A touch screen leans back 40 degrees from upright on top of a delivery robot, and a pair of these parts, at 64 mm to either side of the middle, ties its plastic back to a level plate. Taking the plate's top and the robot's front face as zero, the screen's bosses for 4.2 mm screws meet its back 56.4 mm behind and 75.5 mm up, and 71.8 behind and 93.9 up, while the plate has 4.5 mm holes 61.4 and 76.4 mm behind, with screws coming from below. Fixed to the screen first, each part goes down through a window that is 156 mm wide and reaches from 33 to 88 mm behind the front; a shove from behind loads each one with 75 N forward, 150 mm up, and the yearly need is 4,000.

This is a short, heavily bent strut, so I make it from a strip of S355 steel, 4 mm thick and 24 mm wide, laser-cut and folded twice.

The strip lies flat on the screen's back, bends to run straight down, and ends in a foot that points rearward. The foot ends 84 mm behind the front face, and at 64 ± 12 mm from the middle the strip fits the half window of 78 mm, so the screen goes in with both brackets on.

The worst section is the lower bend: 75 N × 149 mm = 11.2 N m over 24 × 4²/6 = 64 mm³, or 175 MPa. S355 has twice that; plain S235 would leave little. An inside radius of 8 mm, twice the thickness, keeps the bends from cracking or thinning.

The foot has M4 threads, because the screws come from below and nobody can hold a nut inside. The upper holes are 4.5 mm, clear of the screws that bite into the plastic.

CAD program (FreeCAD, mm):

```python
"""Head bracket. The robot's front face lies at y = -250, with +y to the rear, and the plate's top at z = 1024; x counts from the strip's own middle."""

import FreeCAD as App
import Part
from FreeCAD import Vector

CLEAR = {3: 3.4, 4: 4.5, 5: 5.5, 6: 6.6, 8: 9}  # clearance holes
FACE_Y = 250
TOP_Z = 1018
TOP_PLATE_T = 6
HEAD_T = 30
HEAD_Z, HEAD_LEAN = 1079, 40
ARM_W = 24
ARM_T = 4
ARM_BEND = 8
ARM_KNEE = 34
ARM_END = 86
ARM_FOOT = 38
ARM_SCREWS, ARM_FOOT_SCREWS = (52, 76), (15, 30)
HEAD = App.Placement(Vector(0, -FACE_Y, HEAD_Z), App.Rotation(Vector(1, 0, 0), 90 - HEAD_LEAN))


def in_head(x, y, z):
    return HEAD.multVec(Vector(x, y, z))


KNEE_Y = in_head(0, ARM_KNEE, -HEAD_T - ARM_T / 2).y


def bent(corners, t, width, radius=None):
    """Sheet t thick and width wide along a centre line in the YZ plane, bent to an inside radius of t unless another is given."""
    radius = radius or t
    ways = [(b - a).normalize() for a, b in zip(corners, corners[1:])]
    lefts = [Vector(0, -w.z, w.y) for w in ways]
    mitres = [lefts[0], *((a + b) * (1 / (1 + a.dot(b))) for a, b in zip(lefts, lefts[1:])), lefts[-1]]
    left, right = ([p + m * (s * t / 2) for p, m in zip(corners, mitres)] for s in (1, -1))
    section = Part.Face(Part.makePolygon([*right, *left[::-1], right[0]]))
    section.translate(Vector(-width / 2, 0, 0))
    sheet = section.extrude(Vector(width, 0, 0))
    for k, (a, b) in enumerate(zip(ways, ways[1:]), 1):
        inside, outside = (left[k], right[k]) if a.cross(b).x > 0 else (right[k], left[k])
        for corner, r in ((inside, radius), (outside, radius + t)):
            edges = [e for e in sheet.Edges if (e.CenterOfMass - corner).Length < 0.001]
            sheet = sheet.makeFillet(r, edges)
    return sheet


back, foot = -HEAD_T - ARM_T / 2, TOP_Z + TOP_PLATE_T + ARM_T / 2
arm = bent([in_head(0, ARM_END, back), in_head(0, ARM_KNEE, back), Vector(0, KNEE_Y, foot), Vector(0, KNEE_Y + ARM_FOOT, foot)], ARM_T, ARM_W, ARM_BEND)

head_axis = HEAD.Rotation.multVec(Vector(0, 0, 1))
holes = [Part.makeCylinder(CLEAR[4] / 2, ARM_T + 2, in_head(0, y, -HEAD_T - ARM_T - 1), head_axis) for y in ARM_SCREWS]
holes += [Part.makeCylinder(4 / 2, 2 * ARM_T, Vector(0, KNEE_Y + y, foot - ARM_T)) for y in ARM_FOOT_SCREWS]  # M4

result = arm.cut(holes)
Part.show(result)
```
